This is the folding half of a drone's arm, between its hinge and its motor. Measure along it from the bottom of the hinge socket.
- The socket grips it from 0 to 43 mm, in a 30.15 mm bore.
- Two motor clamps of the same bore sit at 224 and 310 mm, 8 and 7 mm long. Room ends at 323 mm.
- M4 screw tips from above, at 25 and 224 mm, must fix its rotation so that the motor stands upright.
- The motor, at 267 mm, lifts up to 132 N.
- Two 5.5 mm power leads and a 2.5 mm signal lead arrive inside. They must leave sideways, between 60 and 200 mm, for a controller beside the arm, on the left as seen from the hinge toward the motor.
- Keep it as light as possible; the workshop can't cut carbon fibre.
- 120 a year.

Bending peaks at the socket's mouth: 132 N x 0.224 m = 30 N m. In 7075-T6 tube of 30 x 0.6 mm, with a section modulus of 399 mm³, that is 74 MPa against a yield of about 500. The tube is 316 mm long and ends 2.5 mm past the last clamp.

The leads leave by a slot 32 x 16 mm, centred at 155 mm. I put it in the tube's side, at mid-height, because lift stretches and squeezes the top and bottom. There the slot costs less than 4% of the bending stiffness. Its round ends avoid sharp corners and suit a rubber edging.

Two 4.1 mm holes on top take the screw tips. They are drilled in one jig, since any twist between them would tilt the motor. Otherwise the part is stock tube: sawn, slotted in V-blocks and anodised.

CAD program (build123d, mm):

```python
"""Outer arm. z runs from the bottom of the hinge socket toward the motor; +y is the top, +x the controller's side."""

from build123d import *

M4_CLEAR = 4.5
MOTOR_CIRCLE = 1600
TUBE_D = 30
LIGHT_WALL = 0.6  # this tube's wall
KEY_HOLE = 4.1  # an M4 screw's tip enters the outer arm's wall at each end, and sets the motor upright
PIVOT_R = 518
SHOULDER_X = 9
WAY_L = 6
SOCKET_KEY_X = 40
SOCKET_FLOOR = SHOULDER_X + WAY_L
MOTOR_X = MOTOR_CIRCLE / 2 - PIVOT_R
MOUNT_CLAMP = 43
TUBE_PAST = 49
LEAD_SLOT_X, LEAD_SLOT = -112, (32, 16)  # in the tube's side, toward the speed controller


def holes(points, d, plane=Plane.XY, length=400):
    """Through holes, square to the plane."""
    with Locations(plane), Locations(*points):
        Cylinder(d / 2, length, mode=Mode.SUBTRACT)


def tube(d, wall, length, cross_holes=(), hole_d=M4_CLEAR):
    """A tube along z from 0, with bolt holes along y."""
    with BuildPart() as part:
        with BuildSketch():
            Circle(d / 2)
            Circle(d / 2 - wall, mode=Mode.SUBTRACT)
        extrude(amount=length)
        if cross_holes:
            holes([(0, z) for z in cross_holes], hole_d, Plane.XZ)
    return part.part


OUTER_ARM_L = MOTOR_X + TUBE_PAST - SOCKET_FLOOR
LEAD_SLOT_ALONG = MOTOR_X + LEAD_SLOT_X - SOCKET_FLOOR
KEYS_ALONG = [x - SOCKET_FLOOR for x in (SOCKET_KEY_X, MOTOR_X - MOUNT_CLAMP)]

with BuildPart() as part:
    add(tube(TUBE_D, LIGHT_WALL, OUTER_ARM_L))
    with BuildSketch(Plane.YZ):  # the speed controller's leads leave here
        with Locations((0, LEAD_SLOT_ALONG)):
            SlotOverall(*LEAD_SLOT, rotation=90)
    extrude(amount=TUBE_D, mode=Mode.SUBTRACT)
    holes([(0, z) for z in KEYS_ALONG], KEY_HOLE, Plane.XZ.offset(-TUBE_D / 2), TUBE_D)

result = part.part
```
